Our 52 kg indoor robot needs a contact ring round its foot, in two halves that come off forwards and backwards for wheel changes. Design one half that serves as both: 3,000 a year.

Datum: robot axis and floor, mm.
- Soft rubber mounts with M4 threads offer their top faces at (±120, ±140), 97.8 up.
- Steel links join the halves from below: upper faces 85.8 up, 3.4 holes at x ±191.6, y ±8 and ±22.
- The chassis plate, 384 square with 160 corners, 26 to 32 up, ends the stroke; allow 6 or more.
- Switch levers, 37 up, reach 199 out at the front (-Y) and back, and to (190, -86) and (-190, 86) at the sides.
- The skirt above starts at 103 up and is 193 out on the axes.
- The screen housing, 754 to 890 up, is 196 out at the front as far as x ±90.

The ring must be the robot's outermost part, within 450 overall, and stay 20 off the floor. It meets legs and walls at a crawl, up to 0.1 m/s.

The ring has to move as one piece and press a switch wherever it is touched, so it is a stiff ABS shell, and the rubber mounts give the softness. Moulding suits 3,000 alike halves: turned round, the front half is the rear one.

The wall is 3 mm. On plan it is a rounded square, 202.7 mm out on the axes at the foot and 201.3 near the top, which is draft for the tool. The inside leaves about 6.5 mm to the chassis plate. It runs from 25 to 100.8 mm above the floor, 2 mm under the skirt.

The front is squarer than the sides. With their curve it would be only 192.8 mm out at x ±90, and the screen housing would stand 3.2 mm ahead of it, so a door post could strike the housing with no switch pressed. The squarer front is 202 mm out there at the foot, 6 mm ahead of the housing.

This flatter front alone would leave 7.5 mm to the chassis plate, and a room's wall would meet the housing, 196 mm out, before the stroke ended at 202.7 - 7.5 = 195.2 mm. So a 1 mm rib inside at x ±30 ends the stroke after 6.5 mm, at 196.2 mm. A door post at x ±90 still meets the housing 0.5 mm before the stroke ends, since 202 - 6.5 = 195.5 mm, but only after it has pushed the ring in by 6 mm and the ring has moved the front switch's lever.

The top edge is rounded by 9 mm and turns inward as a lip, which stiffens the ring. The lip widens into two lugs with 4.5 mm holes over the rubber mounts.

Two small bosses at each end take tapping screws through the links. A tapered rib inside each end stiffens the seam. The seam edge leans 0.6° so that it leaves the mould.

The model, in CadQuery:

```python
"""Bumper. The front half; turned round, it is the rear one. The halves meet under the skirts' seam, and come off for a change of wheels"""

import math
import cadquery as cq

SIDES = (-1, 1)
CLEAR = {2.5: 2.9, 3: 3.4, 4: 4.5, 5: 5.5, 6: 6.6}  # clearance holes, ISO 273 medium


def corners(x, y):
    return [(sx * x, sy * y) for sy in SIDES for sx in SIDES]


def pair(x, y):
    return [(-x, y), (x, y)]


def polar(radius, angle, centre=(0, 0)):
    return (centre[0] + radius * math.cos(math.radians(angle)), centre[1] + radius * math.sin(math.radians(angle)))


def slope(angle):
    return math.tan(math.radians(angle))


WALL, SEAM, DRAFT = 3, 1, 1
SHUT_OFF, SEAM_DRAFT = 4, 0.6  # the lean of edges at which cavity and core shut on each other, and of the seams in the base
SEAM_RIB_T, SEAM_RIB_TIP = 1.8, 0.5
BUMPER_Z, BUMPER_HALF, BUMPER_TAPER, BUMPER_OPEN, BASE_FULL = 25, 202, 0.7, 188, 2.6
CASTER_H = 78
BRIDGE_T = 4.76
BRIDGE_TOP = CASTER_H + BRIDGE_T
MOUNT_AT = corners(120, 140)
MOUNT_H = 15
BUMPER_LUG = BRIDGE_TOP + MOUNT_H
LINK_X = 191.6
LINK_Z = BUMPER_LUG - 12
LINK_HOLES = [(0, y) for y in (-22, -8, 8, 22)]
STOP_AT, STOP_D = pair(30, -200), 2.8  # round ribs, which stand 1 out of the front's inside and meet the chassis plate after 6.5


def outline(z, a, b, n, way=-1, square=False):
    """Half of a rounded-square section, on the side of Y given by way. A square one is flatter across its front, and keeps its sides."""
    turns = [k * math.pi / 400 for k in range(401)]
    rise = [abs(math.sin(t)) ** (2 / n) if 0 < k < 400 else 0 for k, t in enumerate(turns)]
    if square:
        rise = [1 - (1 - r) * (1 - r ** 6) ** 2 for r in rise]
    fine = [cq.Vector(a * math.copysign(abs(math.cos(t)) ** (2 / n), math.cos(t)), way * b * r, z) for t, r in zip(turns, rise)]
    run = [0]
    for p, q in zip(fine, fine[1:]):
        run.append(run[-1] + (q - p).Length)
    points = [fine[0]]
    for k in range(1, 16):
        s = run[-1] * k / 16
        i = sum(r <= s for r in run) - 1
        points.append(fine[i] + (fine[i + 1] - fine[i]) * ((s - run[i]) / (run[i + 1] - run[i])))
    points.append(fine[-1])
    ends = [cq.Vector(0, way * end, 0) * (run[-1] / 16) for end in (1, -1)]
    return cq.Edge.makeSpline(points, tangents=ends, parameters=list(range(17)), scale=False)


def full_section(row, inset=0.0, square=False):
    z, a, b, n = row
    return cq.Wire.assembleEdges([outline(z, a - inset, b - inset, n, way=way, square=square) for way in SIDES])


def cone(at, along, d, length, draft=DRAFT):
    """A round pin or boss of diameter d at its start, which widens by the draft as it runs along."""
    return cq.Solid.makeCone(d / 2, d / 2 + length * slope(draft), length, cq.Vector(*at), cq.Vector(*along))


def rounded_rows(z, half, radius, inset):
    """Rows that round a top edge of the base, which ends at the height z."""
    return [(z - radius + (radius - inset) * math.sin(t), *[half - radius + (radius - inset) * math.cos(t)] * 2, BASE_FULL) for t in (math.radians(a) for a in (2, 20, 40, 60, 75, 89))]


def base_body(foot, top, half, radius, inset):
    """A drafted wall from the row foot up to a flat top with a rounded edge."""
    edge = [full_section(row, square=True) for row in rounded_rows(top, half, radius, inset)]  # square, to stay ahead of the screen housing
    wall = cq.Solid.makeLoft([full_section((foot[0] - inset, *foot[1:]), inset, square=True), edge[0]], True)
    return cq.Workplane(obj=wall).union(cq.Workplane(obj=cq.Solid.makeLoft(edge)))


def seam_plane(z):
    """The edge of a front half of the base, whose foot is at the height z; its normal points forward."""
    return cq.Plane(origin=(0, -SEAM / 4, z), xDir=(1, 0, 0), normal=(0, -1, -slope(SEAM_DRAFT)))


def ribbed_room(body, z, half):
    """The room in a half of the base, less a tapered rib inside each seam, whose edge the mould's parting follows"""
    tip = (half - WALL - SEAM_RIB_TIP, 0)
    edge = [polar(along, 90 + SHUT_OFF, tip) for along in (-10, 120)]
    profile = [*edge[::-1], *[(half, up) for _, up in edge]]
    room = body(WALL)
    for side in SIDES:
        room = room.cut(
            cq.Workplane(seam_plane(z))
            .workplane(offset=SEAM_RIB_T)
            .polyline([(side * x, y) for x, y in profile])
            .close()
            .extrude(-half)
        )
    return room


def bumper_body(inset):
    return base_body((BUMPER_Z, *[BUMPER_HALF + BUMPER_TAPER] * 2, BASE_FULL), BUMPER_LUG + WALL, BUMPER_HALF - BUMPER_TAPER, 9, inset)


def bumper_room():
    """The room inside, less the two ribs that end the stroke; they run up to the lip, so that the core draws out downward"""
    room = ribbed_room(bumper_body, BUMPER_Z, BUMPER_HALF + BUMPER_TAPER)
    for x, y in STOP_AT:
        room = room.cut(cq.Workplane(obj=cone((x, y, BUMPER_Z - WALL - 1), (0, 0, 1), STOP_D, 80, 0.6)))
    return room


def spread(centres, pattern):
    return [(cx + x, cy + y) for cx, cy in centres for x, y in pattern]


bosses = [(x, y, LINK_Z) for x, y in spread(pair(LINK_X, 0), LINK_HOLES) if y < 0]

opening = cq.Workplane(
    obj=cq.Solid.makeLoft([full_section((BUMPER_LUG + z, BUMPER_OPEN + z / 20, BUMPER_OPEN + z / 20, BASE_FULL)) for z in (-3, 6)], True)
)
for x, y in MOUNT_AT[:2]:  # lugs for the rubber mounts
    opening = opening.cut(
        cq.Workplane("XY", origin=(0, 0, BUMPER_LUG - 4))
        .pushPoints([(x * 1.15, y * 1.15)])
        .slot2D(2 * 0.15 * math.hypot(x, y) + 22, 22, math.degrees(math.atan2(y, x)))
        .extrude(12)
    )

front = cq.Workplane(seam_plane(BUMPER_Z)).rect(600, 600).extrude(300)
bumper = bumper_body(0).cut(bumper_room()).cut(opening).intersect(front)
for at in bosses:
    bumper = bumper.union(cq.Workplane(obj=cone(at, (0, 0, 1), 6.2, BUMPER_LUG - LINK_Z + 1, 0.6)))
for at in bosses:
    bumper = bumper.cut(cq.Workplane(obj=cone(at, (0, 0, 1), 2.45, BUMPER_LUG - LINK_Z, -0.6)))
bumper = bumper.cut(
    cq.Workplane("XY", origin=(0, 0, BUMPER_LUG))
    .pushPoints(MOUNT_AT[:2])
    .circle(CLEAR[4] / 2)
    .extrude(5, both=True)
)

result = bumper
```
